A drone's camera yoke rolls 45 degrees each way on this spindle, driven by a small gear.

Datum: the yoke's rear face, distances aft along the axis.
- Yoke: wall 1.1 mm thick with a 6.04 mm square hole; ahead of it a slot 1.32 mm wide for a retaining shoulder. The yoke is split, so the spindle is laid in.
- Housing: bearing bore 5.9 mm from 0.6 to 1.7; rear bearing bore 2.4 mm from 10.1 to 11.2.
- Angle sensor, 2.2 to 4.4: D-shaped bore of 4 mm, flat 1.65 mm off the axis.
- Torsion spring, between sensor and gear: 0.3 mm wire, coils 4.6 mm inside, with a hook that lies across a flat 1.2 mm off the axis.
- Gear, 7.8 to 9.8: D-shaped bore of 3.32 mm, flat 1.16 mm off the axis. A rib of the housing, its rear face at 7.65, stops the gear from moving forward.

Sensor, spring and gear go on from the rear. Torque reaches 30 mN m; the hanging mass is under 24 g. 30,000 a year.

Everything goes on from the rear, so the spindle steps down in that direction: flange, square, journal, sensor seat, spring seat, gear seat and tail, 13.5 mm in all. I mould it in acetal, which runs well in plain plastic bores.

- A 9 mm flange, 1.2 mm thick, lies in the yoke's slot, and a 6 mm square carries the torque without a screw.
- The 5.8 mm journal and 2.3 mm tail each have 0.1 mm play. Bearings on both sides of the gear keep its mesh steady.
- The gear's seat is 3.4 mm, a light press. Its flat drives, but the press alone keeps yoke and camera from pulling the spindle forward out of the gear and the housing, so it must not be eased. The 0.08 mm of interference starts near 25 MPa; relaxed to 8 MPa, on 14 mm² and with a friction of 0.2, it still holds about 22 N, some 90 times the weight of 24 g. A pull on aged samples must confirm that.
- At 30 N mm a full 3.4 mm round would see about 4 MPa in shear. The flat raises that, but it stays far below what acetal takes.
- A blind 1.7 mm bore from the flange end thins the thickest section, which would otherwise sink as it cools.

The part in CadQuery (millimetres):

```python
"""Roll spindle. z runs aft from the flange's front face, 2.36 ahead of the yoke's rear face; the Y constants and YOKE_BACK count from the camera's pitch axis, 21.5 ahead of that face."""

import cadquery as cq

WALL = 1.2
FACE = 2
ROLL_GEAR_Y = 29.3
YOKE_BACK = 21.5
DRUM_Y = (22.1, 32.7)
SENSOR_T = 2.2
ROLL_SENSOR_Y = 23.7
JOURNAL = 5.8
FLOAT = 0.1
SQUARE = 6
GIMBAL_WALL = 1.1
D_SHAFT, D_FLAT, WHEEL_SEAT, SEAT_FLAT, TAIL_D = 4, 1.65, 3.4, 1.2, 2.3


def peg(z0, z1, d, draft=0):
    """A round of diameter d at its start, narrowing by the draft."""
    return cq.Workplane("XY", origin=(0, 0, z0)).circle(d / 2).extrude(z1 - z0, taper=draft)


def d_shaft(d, flat, z0, z1, draft=0):
    beyond_flat = (
        cq.Workplane("XY", origin=(0, 0, z0))
        .center((flat + d) / 2, 0)
        .rect(d - flat, 2 * d)
        .extrude(z1 + 1 - z0, taper=-draft)
    )
    return peg(z0, z1, d, draft).cut(beyond_flat)


FLANGE_PLAY = 0.06  # on each side of a spindle's flange
ROLL_FLANGE_Y = YOKE_BACK - GIMBAL_WALL - WALL - FLANGE_PLAY
square = DRUM_Y[0] - FLOAT - ROLL_FLANGE_Y - WALL
journal = ROLL_SENSOR_Y - DRUM_Y[0]
spring = ROLL_GEAR_Y - ROLL_SENSOR_Y - SENSOR_T - FLOAT

z1, z2 = WALL + square, WALL + square + journal
z3 = z2 + SENSOR_T + 2 * FLOAT
z4 = z3 + spring

result = (
    peg(0, WALL, 9)
    .union(cq.Workplane("XY", origin=(0, 0, WALL)).rect(SQUARE, SQUARE).extrude(square))
    .union(peg(z1, z2, JOURNAL))
    .union(d_shaft(D_SHAFT, D_FLAT, z2, z3))
    .union(d_shaft(D_SHAFT, SEAT_FLAT + 0.02, z3, z4, 0.55))
    .union(d_shaft(WHEEL_SEAT, SEAT_FLAT - 0.02, z4, z4 + FACE + FLOAT))
    .union(peg(z4 + FACE + FLOAT, z4 + FACE + 1.3, TAIL_D))
    .cut(peg(-1, z2 + 0.5, 1.7, 0.55))
)
```
